Ten threads run down the front of a plastic box on an embroidery machine. This part carries their ten tensioners. Measure from the box's lower edge, on its centre line.

- Threads 18 mm apart, from 81 mm left to 81 mm right.
- Tensioners: 24 mm discs on a 4 mm stud, 7 mm long, with a nut behind. Users turn their knobs daily.
- Behind the part the box is open over 184 mm, from 22 to 86 mm up. Behind the lamp and switch the opening goes on up to 103 mm, from 25 mm left to 15 mm right. Its flat front is 190 mm wide and starts 3 mm up.
- The box takes screws of 2.9 mm at 88 mm to each side, 13 and 95 mm up.
- Two eye strips, 10 mm deep: M3 screws at ±54 mm, 54 mm up, and at ±44 mm, 12 mm up.
- A lamp and a switch with 6 mm threads, 95 mm up, 17 mm left and 5 mm right.
- Thread wheels turn from 112 mm up.
- 200 a year.

Discs of 24 mm don't fit side by side on threads 18 mm apart. They stand in two rows instead, 32 and 76 mm up, by turns, which leaves 12 mm between neighbours in a row. The 20 mm between the rows holds the upper eye strip. Each stud sits 3 mm to the right of its thread, so that the thread passes beside it.

The plate is aluminium, laser-cut and powder coated. All 20 holes come from the same cut, so the studs line up with the threads. It is 3 mm thick: with the nut's 3.2 mm that suits the 7 mm studs, and it gives the strips' M3 screws a thread.

It measures 190 × 99 mm, from 5 to 104 mm up. That covers the box's opening and ends 8 mm below the wheels. Metal rather than the plastic box takes the daily turning of the knobs.

The part in CadQuery (millimetres):

```python
"""Tension face."""

import cadquery as cq

SIDES = (-1, 1)
CLEAR = {2.5: 2.9, 3: 3.4, 4: 4.5, 5: 5.5, 6: 6.6, 8: 9}
NEEDLES = 10
BOX_W = 196
THREAD_PITCH = 18
THREAD_XS = [(k - (NEEDLES - 1) / 2) * THREAD_PITCH for k in range(NEEDLES)]
TENSIONERS = [(x + 3, 32 if k % 2 else 76) for k, x in enumerate(THREAD_XS)]
FACE_SCREWS = [(x, v) for x in (-88, 88) for v in (13, 95)]
STRIPS, LAMP_AT, SWITCH_AT = ((54, 54), (44, 12)), (-17, 95), (5, 95)

face = (
    cq.Workplane("XY")
    .box(BOX_W - 6, 104 - 5, 3, centered=(True, False, False))
    .translate((0, 5, 0))
    .edges("|Z")
    .fillet(4)
    .faces(">Z")
    .workplane(origin=(0, 0, 0))
    .pushPoints(TENSIONERS)
    .hole(CLEAR[4])
    .pushPoints(FACE_SCREWS)
    .hole(CLEAR[3])
    .pushPoints([(side * x, v) for x, v in STRIPS for side in SIDES])
    .hole(3)
    .pushPoints([LAMP_AT, SWITCH_AT])
    .hole(6.4)
)

result = face
```
